Design the piece that holds the roller axles along one side of a conveyor section 2,125 mm long. It is fixed to the inner face of a steel side rail, 150 mm high. Take the rail's lower edge and inner face as datum.

Up to 17 rollers lie at 125 mm pitch, the first 62.5 mm from the end. Axle centres lie 82 mm up, and the conveying plane 120 mm up. The axles are 20 mm thick with two upright flats 17 mm apart; the flats begin 46 mm in from the rail. An M16 end with a nut, 24 mm across flats, sticks out toward the rail. Leads of 5 mm run along behind the nuts and drop to the floor near one end.

Rollers must lift out upward. Each axle end carries up to 250 N. We need 80 a year, for left and right sides.

Up to seventeen axles have to drop in from above and not turn, so I use a row of open slots in an angle. It is 6 mm S235, laser-cut with its slots and then bent once.

The slots are 17.4 mm wide, 0.4 more than the flats. Their floors are 38 mm above the foot's underside. With the foot welded 34 mm above the rail's edge, the axle centre comes to 34 + 38 + 10 = 82 mm. The upright is 76 mm high and ends 10 mm below the conveying plane.

The foot is 46 mm wide and leaves a 40 mm trough for nuts and leads. A 40 x 20 mm notch near each end lets the leads down; having both makes the piece fit either side. Beside a notch, 250 N on a 43 mm lever bends 85 mm of foot: 10,750 / 510 = 21 MPa.

CAD program (CadQuery, mm):

```python
"""Short comb, along x. z = 0 is the foot's underside, 34 above the rail's lower edge.
y = 0 is the upright's face toward the rollers; the foot points to +y and meets the rail's inner face at y = 46."""

import cadquery as cq

CONVEYOR_TOP = 1130
CONVEYOR_FRAME = 1010
ROLLER_D = 76
ROLLER_PITCH = 125
AXLE_D = 20
AXLE_FLATS = 17
SECTION_LENGTHS = {"short": 17 * ROLLER_PITCH, "long": 24 * ROLLER_PITCH, "end": 27 * ROLLER_PITCH}
COMB_THICK, COMB_FOOT, COMB_LOW, COMB_HIGH, LEAD_NOTCH = 6, 46, 34, 76, (40, 20)
AXLE_HEIGHT = CONVEYOR_TOP - ROLLER_D / 2 - CONVEYOR_FRAME
AXLE_SLOT = (AXLE_FLATS + 0.4, AXLE_HEIGHT - COMB_LOW - AXLE_D / 2)  # width, and its floor above the comb's foot


def axle_places(length):
    return [x - ROLLER_PITCH / 2 for x in range(length, 0, -ROLLER_PITCH)]


def notch_places(length):
    return (ROLLER_PITCH, length - ROLLER_PITCH)


length = SECTION_LENGTHS["short"]
bend = 2 * COMB_THICK  # outer radius; the inner one equals the thickness

comb = (
    cq.Workplane("YZ")
    .moveTo(0, COMB_HIGH)
    .lineTo(0, bend)
    .tangentArcPoint((bend, 0), relative=False)
    .lineTo(COMB_FOOT, 0)
    .lineTo(COMB_FOOT, COMB_THICK)
    .lineTo(bend, COMB_THICK)
    .tangentArcPoint((COMB_THICK, bend), relative=False)
    .lineTo(COMB_THICK, COMB_HIGH)
    .close()
    .extrude(length)
)

axle_slots = (
    cq.Workplane("XY", origin=(0, 0, AXLE_SLOT[1]))
    .pushPoints([(x, 0) for x in axle_places(length)])
    .box(AXLE_SLOT[0], COMB_THICK, COMB_HIGH - AXLE_SLOT[1], centered=(True, False, False))
)

lead_notches = (
    cq.Workplane("XY")
    .pushPoints([(x, COMB_FOOT - LEAD_NOTCH[1]) for x in notch_places(length)])
    .box(*LEAD_NOTCH, COMB_THICK, centered=(True, False, False))
)

result = comb.cut(axle_slots).cut(lead_notches)
```
